A valve box on a robot's tool needs a lid that keeps out release spray and comes off for service. From the middle of the box's open face, which is 150 x 116 mm, four M4 threads stand at ±67.5 and ±50.5 mm; a foam ring about 5 mm wide lies in a rebate that passes inside them at the corners, stands 1 mm proud and pushes back with about 0.05 MPa, while the lid comes to rest on the metal rim. The yearly need is 200.

The only real load is the foam, which tries to bow the lid between screws 135 mm apart. It pushes with 0.05 x 5 = 0.25 N/mm along that edge.

A flat 3 mm sheet of 5052-H32 is enough. If only a 30 mm strip along the edge works as a beam, it bows 5 x 0.25 x 135⁴ / (384 x 70,000 x 70) = 0.2 mm, and the foam keeps about 0.8 mm of its 1 mm squeeze. So the lid needs no folded edge and no extra screws.

It is laser cut to the outline of the box with 2 mm corners, and has four 4.5 mm holes. The alloy stands the wet release agent well.

The part in CadQuery (millimetres):

```python
"""Tool lid."""

import cadquery as cq

CLEAR = {3: 3.4, 4: 4.5, 5: 5.5, 6: 6.6, 8: 9, 10: 11, 12: 13.5, 16: 17.5}
SHEET = 3.04


def corners(a, b, centre=(0, 0)):
    return [(centre[0] + i * a, centre[1] + j * b) for i, j in ((1, 1), (-1, 1), (-1, -1), (1, -1))]


TOOL_BOX = (78, 150, 116)
LID_SCREWS = corners(67.5, 50.5)


def make_tool_lid():
    return (
        cq.Workplane("XY")
        .box(*TOOL_BOX[1:], SHEET, centered=(True, True, False))
        .edges("|Z")
        .fillet(2)
        .faces(">Z")
        .workplane(origin=(0, 0, SHEET))
        .pushPoints(LID_SCREWS)
        .hole(CLEAR[4])
    )


result = make_tool_lid()
```
